A drone's camera case splits into a front and a rear half, and water jets must not get in at the joint. Design the seal. The joint is flat. Both halves measure 94 x 69 mm there, with 8 mm corner radii. The rear half's rim is 2 mm wide and the front's 3.5. From the middle of that rectangle, four M2.5 screws pull the halves together at x ±40, y ±27.5, through posts 10.6 mm across in the rear half. With the screws set, rims and posts stand 0.8 mm from the front half. Inside the rim, keep clear of everything but the posts. The case is opened for repair now and then. It works from -10 to 40 °C, and we build 120 a year.

The joint is flat, so a flat gasket will do, and silicone stays soft at -10 °C. I cut it by laser from 1 mm sheet, which needs no die for 120 a year. Closed to 0.8 mm it is squeezed by a fifth, enough to follow small errors in the two rims.

The outside matches the case, 94 x 69 mm with 8 mm corners. The band is 3 mm wide: it covers the narrower rim with 1 mm to spare, so a gasket laid slightly off still seals. At each corner a 10.6 mm disc joins the band and covers the post, with a 2.9 mm hole for the screw. The discs seal round the screws and keep the halves parallel as they close. They also locate the loose ring while the case is put together.

The part in build123d (millimetres):

```python
"""Bezel gasket."""

from build123d import *

CLEAR = {2.5: 2.9, 3: 3.4, 4: 4.5}  # clearance holes
GASKET_T = 1
CAMERA_SIZE = (94, 76, 69)
CAMERA_R = 8
CAMERA_POSTS = (40, 27.5)


def corners_of(half_x, half_y, x=0.0, y=0.0):
    return [(x + sx * half_x, y + sy * half_y) for sy in (-1, 1) for sx in (-1, 1)]


def punch(points, diameter):
    """Discs for round holes, to be added to the sketch in hand or cut from it."""
    return [Pos(x, y) * Face(Wire.make_circle(diameter / 2)) for x, y in points]


width, _, height = CAMERA_SIZE
with BuildPart() as part:
    with BuildSketch():
        RectangleRounded(width, height, CAMERA_R)
        RectangleRounded(width - 6, height - 6, CAMERA_R - 3, mode=Mode.SUBTRACT)
        add(punch(corners_of(*CAMERA_POSTS), 10.6))
        add(punch(corners_of(*CAMERA_POSTS), CLEAR[2.5]), mode=Mode.SUBTRACT)
    extrude(amount=GASKET_T)

result = part.part
```
